- Fixed port half of a drone's tailplane; holds elevator, servo and fin.
- Datum: x from the centre plane, y aft, z from the tail's mid-plane.
- Root at x 62, fin at x 356. Both faces have a symmetrical section, 148 mm long from y 1,085, 15 thick.
- A 10 mm carbon spar passes at y 1,112, leads at y 1,174.
- Elevator: hinge at y 1,190 on a 3 mm rod turning with it, ±25°. Its nose radius is 4.7 mm, with 8.8 mm gaps for supports at x 200 and 335.
- Servo output at x 110, y 1,138. The 10 mm thick case reaches 7 ahead, 23 behind and 3–35 outboard. Its 39 × 52 mm cover lies underneath, on three 2.2 mm screws.
- Loads: 17 N lift, 1 N m from the fin.
- −10 to 40 °C; 100 yearly.

The spar takes the bending, so the skin can be thin and the effort goes into the seats. Sintered PA12 suits that mix of thin wall and solid detail.

The wall is 1 mm. Both ends are solid for 4 mm, to give root and fin a bonding face. A 2 mm inner rib stands at x 200, in line with a hinge support.

The servo is 10 mm thick in a 15 mm section. The nylon round it stays solid, with its pocket open below and at least 1.4 mm left above the case. The cover's screws bite into the same block.

Behind, a round hollow follows the elevator's nose with a 0.5 mm gap. Two supports, 8 mm wide and 6.8 mm across, reach to the hinge. Their 3.3 mm bores let the rod turn and leave 1.75 mm of nylon round it. The spar hole is 10.3 mm, for glue; the leads have a 6 mm way.

The part in CadQuery (millimetres):

```python
"""Port tailplane."""

import math
import cadquery as cq

PLAY = 0.3  # of a bonded seat in a laser-cut or sintered piece
SEAM = 0.4  # gap round a cover
PILOT = 1.7
STUB_X = 62
PAD_X = 356
TAILPLANE, TAIL_THICKNESS, ELEVATOR_Y, ELEVATOR_HORN_X = (1085, 148), 0.10, 1190, 110
TAIL_SPAR_Y, TAIL_SPAR_D, TAIL_WIRE_Y, ELEVATOR_LUGS = 1112, 10, 1174, (200, 335)
TAIL_WALL, EDGE = 1.0, 0.45
HINGE_BORE = 3.3
LUG_R = 3.4
LUG_W = 8
LINK_LENGTH = 52
SERVO = (-7, 23, -5, 5, -35, -3)  # the case about its output
COVER = (-11, 28, -44, 8)
COVER_SCREWS = ((-6, -39.5), (23, -39.5), (20, 3))


def block(x0, x1, y0, y1, z0, z1):
    return cq.Workplane("XY").box(x1 - x0, y1 - y0, z1 - z0, centered=False).translate((x0, y0, z0))


def spanwise(y, d, x0, x1):
    """A cylinder along x from x0 to x1."""
    return cq.Workplane("YZ", origin=(x0, y, 0)).circle(d / 2).extrude(x1 - x0)


def foil_point(chord, thickness, edge, s, face):
    """The point at the fraction s of the chord on the upper (1) or lower (-1) face of a NACA four-digit section with a blunt edge."""
    half = 5 * thickness * (0.2969 * math.sqrt(s) - 0.126 * s - 0.3516 * s**2 + 0.2843 * s**3 - 0.1036 * s**4)
    return cq.Vector(0, s * chord, face * (chord * half + edge * s))


def foil_points(x, lead, chord, thickness, edge=EDGE, wall=0, end=1, count=14):
    """From the upper trailing edge round the nose to the lower one, wall inside the face, cut off at the fraction end."""
    def at(k):
        return foil_point(chord, thickness, edge, end * (1 - math.cos(k / count * math.pi / 2)), 1 if k < 0 else -1)

    points = []
    for k in range(-count, count + 1):
        way = (at(k + 0.01) - at(k - 0.01)).normalized()
        points.append(cq.Vector(x, lead - wall * way.z, wall * way.y) + at(k))
    return points


def foil(points):
    return cq.Wire.assembleEdges([
        cq.Edge.makeSpline(points, parameters=list(range(len(points)))),
        cq.Edge.makeLine(points[-1], points[0]),
    ])


ELEVATOR_SERVO = cq.Location(cq.Plane((ELEVATOR_HORN_X, ELEVATOR_Y - LINK_LENGTH, 0), (0, 1, 0), (-1, 0, 0)))


def servo_pocket(place):
    """The seat of a servo's cover, the room for case and arm, the screws' pilot holes and the lead's way."""
    screws = cq.Workplane("XZ", origin=(0, -1.5, 0)).pushPoints(COVER_SCREWS).circle(PILOT / 2).extrude(-9.5)
    lead = cq.Workplane("XY", origin=(9, -1, COVER[2] - 12)).circle(5 / 2).extrude(COVER[3] + 6 - (COVER[2] - 12))
    pocket = (
        block(COVER[0] - SEAM, COVER[1] + SEAM, SERVO[3], 14, COVER[2] - SEAM, COVER[3] + SEAM)
        .union(block(SERVO[0] - 0.3, SERVO[1] + 0.3, SERVO[2] - 0.2, 8, SERVO[4] - 0.3, SERVO[5] + 0.3))
        .union(block(SERVO[0] - 0.3, 9, SERVO[2] + 0.4, 8, SERVO[5], 2.5))
        .union(screws)
        .union(lead)
    )
    return cq.Workplane(obj=pocket.val().moved(place))


def servo_block(place, inner=-12, outer=12):
    body = block(COVER[0] - 2, COVER[1] + 2, inner, outer, COVER[2] - 2, COVER[3] + 2)
    return cq.Workplane(obj=body.val().moved(place))


ELEVATOR_R = foil_point(TAILPLANE[1], TAIL_THICKNESS, EDGE, (ELEVATOR_Y - TAILPLANE[0]) / TAILPLANE[1], 1).z


def tail_body(x0, x1, wall=0, end=1):
    wires = [foil(foil_points(x, *TAILPLANE, TAIL_THICKNESS, wall=wall, end=end)) for x in (x0, x1)]
    return cq.Workplane(obj=cq.Solid.makeLoft(wires, True))


def hinge_cove(y, x0, x1, r, lugs, bore):
    """Cuts a fixed surface back from the hinge along x, and gives it its hinge lugs."""
    cove = block(x0, x1, y - 0.7 * r, y + 90, -15, 15).union(spanwise(y, 2 * (r + 0.5), x0, x1))
    for x in lugs:
        cove = cove.cut(spanwise(y, 2 * LUG_R, x - LUG_W / 2, x + LUG_W / 2))
        cove = cove.cut(block(x - LUG_W / 2, x + LUG_W / 2, y - 9, y, -LUG_R + 0.6, LUG_R - 0.6))
    return cove.union(spanwise(y, bore, x0, x1))


def make_tailplane():
    hollow = (
        tail_body(STUB_X + 4, PAD_X - 4, TAIL_WALL, 0.65)
        .cut(block(ELEVATOR_LUGS[0] - 1, ELEVATOR_LUGS[0] + 1, 1000, 1300, -20, 20))
        .cut(servo_block(ELEVATOR_SERVO))
    )
    plane = (
        tail_body(STUB_X, PAD_X)
        .cut(hollow)
        .cut(hinge_cove(ELEVATOR_Y, STUB_X - 1, PAD_X + 1, ELEVATOR_R, ELEVATOR_LUGS, HINGE_BORE))
    )
    for y, d in ((TAIL_SPAR_Y, TAIL_SPAR_D + PLAY), (TAIL_WIRE_Y, 6)):
        plane = plane.cut(spanwise(y, d, STUB_X - 1, PAD_X + 1))
    return plane.cut(servo_pocket(ELEVATOR_SERVO))


result = make_tailplane()
```
